One removable plate is to carry a truck's electrics, 150 sets a year: motor drives of 130 x 110 and twice 190 x 130 mm, which shed up to about 150 W each, a computer (130 x 130), network switch (56 x 130), safety controller (126 x 130), converter (76 x 130), two contactors (80 x 80, 70 x 80), four fuses (64 x 50, three 50 x 50) and a 130 x 90 circuit board on four M3 screws, 120 x 80 mm apart. Modules take M5 screws 6.5 mm beyond the middle of their upper and lower edges. It mounts on a steel wall with M6 threads at (±392, 630), (±392, 805) and (±130, 805), measured from centreline and ground, where a 120 mm fan, held on the plate by four M4 screws in a 105 mm square, blows through a 112 mm hole at (305, 705); it has to stay within x ±425 and heights of 600 to 1,000 mm.

The drives' heat has to spread, so the plate is aluminium 6061-T6, left bare. At 10 mm it carries heat sideways and gives M5 screws nearly two diameters of thread, so every module goes on from the front without nuts.

The outline is 810 x 375 mm. The three drives stand in the lower row, level with the fan, whose 112 mm hole lines up with the wall's. Computer, network switch, safety controller, board and converter form the upper row. Contactors and fuses fill the right-hand end, close to each other, which keeps the heavy leads short.

Between the bodies of the drives and of the tall modules above them a band 70 mm high stays free. Three M6 threads there take stand-offs for the wiring harness.

The plate is laser-cut, and its threaded holes are drilled and tapped. Six clearance holes of 6.6 mm let the whole wired set come off in one piece.

The part in CadQuery (millimetres):

```python
"""Electrical plate, drawn lying flat: x runs from the truck's centreline, y is the height above ground, and the face on z = 0 lies against the wall."""

import cadquery as cq

SIDES = (-1, 1)


def pairs(*points):
    """Each point on the left and on the right."""
    return [(s * p[0], *p[1:]) for s in SIDES for p in points]


def corners(x, y):
    return pairs((x, -y), (x, y))


PLATE_X, PLATE_Z, PLATE_T = 405, (615, 990), 10
PLATE_SCREWS = pairs((392, 630), (392, 805), (130, 805))
EAR = (13, 3)
MODULES = {
    "Steering drive": (-310, 705, 130, 110, 45, 2, 7),
    "Traction drive": (-105, 705, 190, 130, 70, 5, 8),
    "Pump drive": (118, 705, 190, 130, 70, 5, 6),
    "Computer": (-330, 905, 130, 130, 60, 0, 14),
    "Ethernet switch": (-225, 905, 56, 130, 70, 0, 6),
    "Safety controller": (-128, 905, 126, 130, 70, 0, 25),
    "Converter": (120, 905, 76, 130, 45, 2, 6),
    "Charge contactor": (202, 930, 80, 80, 60, 4, 1),
    "Line contactor": (280, 930, 70, 80, 60, 2, 1),
    "Main fuse": (365, 930, 64, 50, 35, 2, 0),
    "Control fuse": (185, 826, 50, 50, 35, 2, 0),
    "Charge fuse": (255, 826, 50, 50, 35, 2, 0),
    "Steering fuse": (325, 826, 50, 50, 35, 2, 0),
}
HARNESS_POSTS = [(x, 780) for x in (-222, 5, 228)]
FAN_AT, FAN, FAN_SCREWS = (305, 705), (120, 38, 112), corners(52.5, 52.5)
BOARD_AT = (4, 905)
BOARD_SCREWS = corners(60, 40)
CLEAR = {3: 3.4, 4: 4.5, 5: 5.5, 6: 6.6, 8: 9, 10: 11, 12: 13.5, 16: 17.5, 20: 22}


def module_ears(name):
    x, z, _, height, *_ = MODULES[name]
    return [(x, z + s * (height + EAR[0]) / 2) for s in SIDES]


plate = (
    cq.Workplane("XY")
    .moveTo(0, sum(PLATE_Z) / 2)
    .rect(2 * PLATE_X, PLATE_Z[1] - PLATE_Z[0])
    .extrude(PLATE_T)
    .edges("|Z")
    .fillet(8)
    .faces(">Z")
    .workplane(origin=(0, 0, 0))
    .pushPoints([FAN_AT])
    .hole(FAN[2])
    .pushPoints(PLATE_SCREWS)
    .hole(CLEAR[6])
    .pushPoints([p for name in MODULES for p in module_ears(name)])
    .hole(5)
    .pushPoints([(FAN_AT[0] + x, FAN_AT[1] + z) for x, z in FAN_SCREWS])
    .hole(4)
    .pushPoints([(BOARD_AT[0] + x, BOARD_AT[1] + z) for x, z in BOARD_SCREWS])
    .hole(3)
    .pushPoints(HARNESS_POSTS)
    .hole(6)
)

result = plate
```
